A translucent light band runs round a shop robot under a flat deck. This part holds the LED strip that lights the front half from behind. Sizes are from the robot's centre.

- Body outline at this height: 261 mm to each side and 301 mm ahead, with corners of 54 mm radius. The front is crowned to 1,400 mm radius, the sides to 4,000 mm.
- The band fills the outer 24 mm of that outline and is 20 mm high.
- LED strip: self-adhesive, 10 mm high, 3 mm thick, facing outward. On the right it ends 5 mm ahead of centre. On the left, which is the mast's side, it ends 132 mm ahead of centre, and its leads go inward there.
- M3 threads in the deck, 32 mm inside the outline: two at the front, 100 mm to the right and 160 mm to the left, and one on the right flank, 20 mm ahead of centre.
- 150 a year; indoor use.

An LED strip bends easily round a curve but needs a backing that already has it. I cut that curve flat from thick white ABS sheet, so that nothing has to be bent or moulded. White throws stray light back into the band.

The outer face lies 28 mm inside the outline. Less the strip's 3 mm, that keeps the LEDs 1 mm clear of the band. The carrier is 15 mm high, which gives the 10 mm strip a margin above and below, and stays within the band's 20 mm.

It is 8 mm wide, with the screw holes in the middle: a 3.4 mm hole leaves at least 2 mm on each side. Three M3 screws hold it up against the deck.

On the mast's side it stops 150 mm ahead of centre, 18 mm before the strip does. The strip's back is bare there, and its soldered leads can go inward.

The part in CadQuery (millimetres):

```python
"""Front strip carrier.

The origin lies on the floor under the robot's centre; -y is ahead, and +x is left, the mast's side.
"""

import math
import cadquery as cq

CLEAR = {2: 2.4, 3: 3.4, 4: 4.5, 5: 5.5, 6: 6.6, 8: 9}  # ISO 273 clearance holes
FAR = 600  # a cut that runs out of the piece
HEIGHT = 2000
BODY = ((260, 262, -303, 311, 55, 92), (480, 250, -282, 294, 51, 80), (680, 230, -254, 266, 47, 67), (1010, 182, -190, 204, 42, 48))
FRONT_CROWN, REAR_CROWN, SIDE_CROWN = 1400, 1150, 4000


def row_at(rows, z):
    """A row's sizes at any height, on the smooth curve through all rows."""
    weights = [math.prod((z - b[0]) / (a[0] - b[0]) for b in rows if b is not a) for a in rows]
    return [sum(w * row[i] for w, row in zip(weights, rows)) for i in range(1, 6)]


def skin_y(rows, z, x=0):
    """Where the crowned front face lies."""
    return row_at(rows, z)[1] + FRONT_CROWN - math.sqrt(FRONT_CROWN**2 - x**2)


BAND_Z = 273
BAND_H = 20
FLOOR_Z = BAND_Z + BAND_H
LED_INSET = 28
LED_CARRIER_W, LED_CARRIER_H, LED_CARRIER_END = 8, 15, 150
LED_Z, LED_SCREW_INSET = FLOOR_Z - LED_CARRIER_H / 2, LED_INSET + LED_CARRIER_W / 2
LED_SCREWS = [*((x, skin_y(BODY, FLOOR_Z, x) + LED_SCREW_INSET) for x in (-100, 160)),
              (LED_SCREW_INSET - row_at(BODY, FLOOR_Z)[0], -20)]


def plan(rows, z, inset=0):
    """The outline seen from above at height z: four crowned sides and four corner radii."""
    half, front, rear, front_r, rear_r = row_at(rows, z)
    outline = cq.Sketch()
    for reach, crown, angle in ((rear, REAR_CROWN, 90), (-front, FRONT_CROWN, 270), (half, SIDE_CROWN, 0), (half, SIDE_CROWN, 180)):
        centre = cq.Location((0, 0, 0), (0, 0, 1), angle + 180) * cq.Location((crown - reach, 0, 0))
        outline = outline.push([centre]).circle(crown - inset, mode="a" if angle == 90 else "i").reset()
    return (
        outline
        .vertices("<Y").fillet(front_r - inset).reset()
        .vertices(">Y").fillet(rear_r - inset).reset()
    )


def zone(x0=-FAR, x1=FAR, y0=-FAR, y1=FAR, z0=0, z1=HEIGHT):
    return cq.Workplane("XY", origin=(x0, y0, z0)).box(x1 - x0, y1 - y0, z1 - z0, centered=False)


def behind_band(inset, width, height, mast_end, screws):
    base = cq.Workplane("XY", origin=(0, 0, LED_Z - height / 2))
    inner = base.placeSketch(plan(BODY, FLOOR_Z, inset + width)).extrude(height)
    holes = base.pushPoints(screws).circle(CLEAR[3] / 2).extrude(height)
    return (
        base.placeSketch(plan(BODY, FLOOR_Z, inset)).extrude(height)
        .cut(inner)
        .cut(holes)
        .intersect(zone(y1=-5))
        .cut(zone(x0=0, y0=-mast_end, y1=mast_end))
    )


result = behind_band(LED_INSET, LED_CARRIER_W, LED_CARRIER_H, LED_CARRIER_END, LED_SCREWS)
```
